Focus is set with a hand wheel at the front; this shaft carries the motion to an eccentric under the camera. A second control, a 5 mm rod, must turn freely through its middle.

Positions run rearward from the rear face of the front bearing. The wheel's hub has a 12 mm bore and takes the shaft from -34 to -14. The bearings are 12 mm bores in hard-anodised aluminium, from -12 to 0 and from 41 to 53. The eccentric, bore 12 mm, sits from 62 to 70. At 72 the rod's coupling begins. Hub and eccentric are held by set screws.

A coil spring, 15 mm outside and 12.6 inside, fills 28 to 40. Behind it a steel thrust washer, 12 x 18 x 1 mm, lies against the rear bearing, from 40 to 41. The spring must push the shaft forward with 15 N against the front bearing's face, as a brake. A hand may lean on the wheel with 20 N at -65. No oil is allowed near the optics. Quantity: 100 a year.

Everything that grips or carries this shaft has a 12 mm bore, yet the brake needs a shoulder at both ends of its middle part. So it is a 16 mm tube with a journal turned down at each end. The thick part runs from 0 to 28 mm: its front face rubs on the bearing, and its rear face takes the 15 mm spring.

The journals are 11.95 mm, which leaves 0.05 mm of play in the bearings. The shaft is 105 mm long, from -34 to 71, and so ends 1 mm short of the rod's coupling. The 8 mm bore gives the rod 1.5 mm all round. Both ends have a 0.5 mm chamfer to lead them into the bores.

In the middle of the front bearing, a leaning hand bends it with 20 x 59 = 1180 N mm. The section there has 134 mm³, so the stress is 9 MPa.

Free-cutting brass runs dry on hard-anodised aluminium. It comes as thick tube, so only the ends need turning.

The model, in OpenSCAD:

```openscad
// Focus shaft.

$fn = 96;

CARRIAGE_H = 10;
OPTIC_X = -9;
CAMERA_W = 44;
SLED_T = 6;
SLED_X = OPTIC_X - CAMERA_W / 2 - SLED_T;
COLUMN_X = SLED_X - CARRIAGE_H;
COLUMN_T = 12;
FRONT_BLOCK_X = -100;
SHAFT_D = 12;
SHAFT_PLAY = 0.05;
TUBE_D = 16;
TUBE_BORE = 8;
SHAFT_X = [-134, SLED_X + 8];
THRUST_T = 1;
DRAG_L = 12;
CHAMFER = 0.5;

SHOULDER_X = COLUMN_X - COLUMN_T - THRUST_T - DRAG_L;

module shaft() {
    r = (SHAFT_D - SHAFT_PLAY) / 2;
    bore_r = TUBE_BORE / 2;
    front = FRONT_BLOCK_X - SHAFT_X[0];
    shoulder = SHOULDER_X - SHAFT_X[0];
    length = SHAFT_X[1] - SHAFT_X[0];

    rotate_extrude()
        polygon([
            [bore_r, 0],
            [r - CHAMFER, 0],
            [r, CHAMFER],
            [r, front],
            [TUBE_D / 2, front],
            [TUBE_D / 2, shoulder],
            [r, shoulder],
            [r, length - CHAMFER],
            [r - CHAMFER, length],
            [bore_r, length]
        ]);
}

shaft();
```
